The frame is the backbone of a hot-swap drive tray, 200,000 a year: between bay walls 105.6 mm apart it holds a drive 101.6 ±0.25 wide by #6-32 screws at y = -19.2, -79.2 and -120.8, z = 20.05 (x from the centreline, y forward from the screen's back, z up from the underside; drive from y = -2.3 back, its base at z = 26.4). It backs the screen's foot at y = 0, leaves room there for the foot's three tabs, 6.6 wide at x = -23.5, 5 and 33.5 and reaching down to z = 0.4, and takes the screen's 2.4 rivets at y = 6.6 and 13, z = 22, the bezel's 3 × 2 lugs at (-25.6, 16.1) and (18.5, 16.1), and a pivot's 3 mm tail at (-45, 15.5) with 120 N; the lever's nose sweeps through the left side at y = 7 to 17, z = 7.2 to 14.4, and its heel stops at y = 21. Plastic runners run in grooves of the bay walls, whose floors lie 3.4 off the frame's sides; they snap on at y = -33.3 and -105.7 by slots 3.2 wide, seated 1.8 off the sides, and the screws' 860 N mustn't squeeze them.

The frame has to be thin, stiff and conductive, so it is a U of 1.2 mm DC01 steel from a progressive die, tumbled and nickel plated. The arms stand 102.0 apart inside, which clears the widest drive by 0.15 and leaves 0.6 to each bay wall.

A collar is drawn outward round each screw hole, 5.0 across and 0.7 high. Its ring of 8.3 mm² takes the screw's 860 N at about 104 MPa, so the plastic runner carries none of it. Two tabs per arm are bent out of their own windows, with necks 3 wide and barbs 4.6 wide for the runners to snap behind.

Four lips turn up at the shelf's rear edge to z = 5; they back the screen and stiffen the shelf. The pivot's hole is countersunk below, so that the tail can be flared flush. The left arm has an 11 × 8.4 window for the nose, and its front edge is the heel's stop. Notches beside tabs and lips run 0.7 past the bends.

CAD program (FreeCAD, mm):

```python
"""Frame."""

import math

import FreeCAD as App
import Part
from FreeCAD import Vector

HALF = 102 / 2                                          # inside face of an arm
DRIVE_H, DRIVE_HOLE = 26.1, 6.35                        # the drive's height, and that of its holes over its base
SCREW_YS = [-19.2 - d for d in (0, 60, 101.6)]          # the longest drive ends 16.9 before the first hole, clear of the ears
SCREW_HOLE, COLLAR_H = 3.8, 0.7                         # each screw's head seats on a steel collar drawn from the arm
LAND = 6                                                # from the bay's face, at y = 23, back to the nose's opening in the bay's left wall
PLAY, FIT = 0.3, 0.1                                    # clearances: one that outlasts two pieces' tolerances, and that of a close seat
HEIGHT, DEPTH = DRIVE_H + PLAY, 23                      # the drive's base is flush with the arms' upper edges, and its top lies just inside the shelf's underside
CORNER_X, CORNER_Y = 48, 21                             # the shelf is cut back at its front corners
PIVOT = (-45, 15.5)
T, R = 1.2, 1                                           # sheet, inside radius
ARM_END, ARM_LOW, ARM_CORNER = -139.5, 8, 3
ARM_ROOT, RAMP_TO = 1.2, -12
LIP_TOP, LIP_END, LIP_GAP, LIP_CORNER = 5, 45.5, 7, 0.6
GAP_XS = [5 + 28.5 * i for i in (-1, 0, 1)]
EAR_END = -2
RELIEF = 0.7                                            # a notch runs so far past its bend, which narrows the ears
TABS = [(-32.2, -1), (-106.8, 1)]                       # rail tabs: y of the root, and the way the window runs from it
WINDOW_L, WINDOW_H, NECK_W = 6.8, 8.4, 3
BARB_W, TIP_W, BARB_AT, TAB_OUT = 4.6, 2.8, 1.9, 3      # the tab's barbed head
NOSE_WINDOW_L = 11                                      # in the left arm
FINGER_PITCH = 14.7
FINGER_ROOTS = [(-43.2 + FINGER_PITCH * i, 5.7) for i in range(6)]
LUG_FINGERS = (1, 4)
LUG_TO = 17.2
RIVET_HOLE = 2.5
RIVET_HEAD = 4.5
RIVET_CONE = 120
RIVETS = [(6.6, 22), (13, 22)]
LUG_W, LUG_L, LUG_CORNER, LUG_SHIFT = 3, 2, 0.5, 2.9    # shift: from the root of one of the screen's spring fingers
LEVER_H = 12
NOSE_H = 7.2
TAIL_HOLE = 3.1
TAIL_SINK = 4.5
MID, SCREW_Z, COLLAR_D = HEIGHT / 2, HEIGHT - DRIVE_HOLE, SCREW_HOLE + T
LIP_EDGES = [-LIP_END, *[x + s * LIP_GAP / 2 for x in GAP_XS for s in (-1, 1)], LIP_END]
LIPS = list(zip(LIP_EDGES[::2], LIP_EDGES[1::2]))
NOSE_Y = DEPTH - LAND - PIVOT[1]
NOSE_TOP = NOSE_H - LEVER_H / 2
LUG_XS, LUG_Y = [FINGER_ROOTS[i][0] + LUG_SHIFT for i in LUG_FINGERS], LUG_TO - FIT - LUG_L / 2
LUG_SLOT = (LUG_W + 2 * FIT, LUG_L + 2 * FIT, LUG_CORNER + FIT)             # in the shelf
UP = Vector(0, 0, 1)
UPRIGHT = App.Rotation(Vector(1, 1, 1), 120)            # stands a flat sheet up: its x runs along y, its y along z


def mirrored(corners):
    return [(-x, *rest) for x, *rest in reversed(corners)]


SHELF_FRONT = [(CORNER_X, CORNER_Y, 0.8), (CORNER_X, DEPTH, 1)]
SHELF_EAR = [(LIP_END, R + RELIEF, 0.55), (LIP_END + T, R + RELIEF, 0.55), (LIP_END + T, EAR_END, 0.8),
             (HALF - R - RELIEF, EAR_END, 0.8), (HALF - R - RELIEF, ARM_ROOT, 0.6)]
ARM = [(CORNER_Y, HEIGHT, 1), (ARM_END, HEIGHT, ARM_CORNER), (ARM_END, ARM_LOW, ARM_CORNER), (RAMP_TO, ARM_LOW, 3), (ARM_ROOT, T + R + RELIEF, 0.6)]
NOSE_WINDOW = (PIVOT[1] + NOSE_Y + PLAY - NOSE_WINDOW_L / 2, MID + NOSE_TOP - NOSE_H / 2, NOSE_WINDOW_L, NOSE_H + 4 * PLAY, 0.6)    # y, z, sizes
TAB_WINDOW = [(NECK_W / 2, -RELIEF, 0.6), (WINDOW_H / 2, -RELIEF, 0.6), (WINDOW_H / 2, WINDOW_L, 0.6)]
TAB_HEAD = [(NECK_W / 2, BARB_AT - R), (BARB_W / 2, BARB_AT - R, 0.2), (TIP_W / 2, TAB_OUT - R, 0.6)]


def lip_gap(x):
    """The floor of the notch between two lips."""
    return [(x - LIP_GAP / 2, R + RELIEF, 0.6), (x + LIP_GAP / 2, R + RELIEF, 0.6)]


def outline(corners):
    """A face from corners, rounded where they give a radius."""
    points = [Vector(c[0], c[1], 0) for c in corners]
    edges, ends = [], []
    for i, corner in enumerate(points):
        if len(corners[i]) == 2:
            ends.append((corner, corner))
            continue
        radius = corners[i][2]
        back = (points[i - 1] - corner).normalize()
        on = (points[(i + 1) % len(points)] - corner).normalize()
        half = back.getAngle(on) / 2
        start = corner + back * (radius / math.tan(half))
        end = corner + on * (radius / math.tan(half))
        middle = corner + (back + on).normalize() * (radius / math.sin(half) - radius)
        edges.append(Part.Arc(start, middle, end).toShape())
        ends.append((start, end))
    for (_, start), (end, _) in zip(ends, ends[1:] + ends[:1]):
        edges.append(Part.LineSegment(start, end).toShape())
    return Part.Face(Part.Wire(Part.sortEdges(edges)[0]))


def symmetric(side):
    return outline(side + mirrored(side))


def opening(length, width, corner):
    """A rounded rectangle as thick as the sheet, centred on the z axis."""
    return symmetric([(length / 2, -width / 2, corner), (length / 2, width / 2, corner)]).extrude(UP * T)


def countersunk(hole, head, angle, point, direction):
    """A countersunk hole through the sheet, from the head's side."""
    sink = Part.makeCone(head / 2, 0, head / 2 / math.tan(math.radians(angle / 2)), point, direction)
    return Part.makeCylinder(hole / 2, T, point, direction).fuse(sink)


def bend(width):
    """The round of a bend that starts on the x axis and turns up from +y; the sheet lies under z = 0."""
    x = width / 2
    section = Part.makePolygon([Vector(-x, 0, -T), Vector(x, 0, -T), Vector(x, 0, 0), Vector(-x, 0, 0), Vector(-x, 0, -T)])
    return Part.Face(section).revolve(Vector(0, 0, R), Vector(1, 0, 0), 90)


def flange(side):
    """That bend, and the sheet that runs on after it."""
    sheet = symmetric(side).extrude(UP * -T)
    sheet.Placement = App.Placement(Vector(0, R, R), App.Rotation(Vector(1, 0, 0), 90))
    return bend(2 * side[0][0]).fuse(sheet)


# Shelf
side = [(LIP_END, R), *SHELF_EAR, (HALF - R, ARM_ROOT), (HALF - R, CORNER_Y), *SHELF_FRONT]
gaps = [c for x in GAP_XS for c in ((x - LIP_GAP / 2, R), *lip_gap(x), (x + LIP_GAP / 2, R))]
slots = [opening(*LUG_SLOT).translated(Vector(x, LUG_Y, 0)) for x in LUG_XS]
tail = countersunk(TAIL_HOLE, TAIL_SINK, 90, Vector(*PIVOT, 0), UP)
shelf = outline(gaps + side + mirrored(side)).extrude(UP * T).cut([*slots, tail])

# Lips: they stiffen the shelf and back the screen's foot
lips = []
for left, right in LIPS:
    half = (right - left) / 2
    lip = flange([(half, 0), (half, LIP_TOP - T - R, LIP_CORNER)])
    lip.Placement = App.Placement(Vector((left + right) / 2, R, T), App.Rotation(UP, 180))
    lips.append(lip)

# Arms; the left one has a window for the lever's nose, and its front edge stops the heel
root = bend(CORNER_Y - ARM_ROOT)
root.Placement = App.Placement(Vector(HALF - R, (ARM_ROOT + CORNER_Y) / 2, T), App.Rotation(UP, -90))

# An arm is made flat, with its outside up
arm = outline([(ARM_ROOT, T + R), (CORNER_Y, T + R), *ARM]).extrude(UP * T)
for y, way in TABS:
    place = App.Placement(Vector(y, SCREW_Z, T), App.Rotation(UP, -90 * way))
    window = symmetric([(NECK_W / 2, 0), *TAB_WINDOW]).extrude(UP * -T)
    window.Placement = place
    tab = flange([(NECK_W / 2, 0), *TAB_HEAD])
    tab.Placement = place
    arm = arm.cut(window).fuse(tab)

for y in SCREW_YS:
    arm = arm.fuse(Part.makeCylinder(COLLAR_D / 2, T + COLLAR_H, Vector(y, SCREW_Z, 0)))
    arm = arm.cut(Part.makeCylinder(SCREW_HOLE / 2, T + COLLAR_H, Vector(y, SCREW_Z, 0)))

for y, z in RIVETS:
    arm = arm.cut(countersunk(RIVET_HOLE, RIVET_HEAD, RIVET_CONE, Vector(y, z, T), -UP))

arm.Placement = App.Placement(Vector(HALF, 0, 0), UPRIGHT)
right_arm = arm.fuse(root)

y, z, length, height, corner = NOSE_WINDOW
nose_window = opening(length, height, corner)
nose_window.Placement = App.Placement(Vector(-HALF - T, y, z), UPRIGHT)
left_arm = right_arm.mirror(Vector(0, 0, 0), Vector(1, 0, 0)).cut(nose_window)

result = shelf.multiFuse([*lips, right_arm, left_arm]).removeSplitter()
Part.show(result)
```
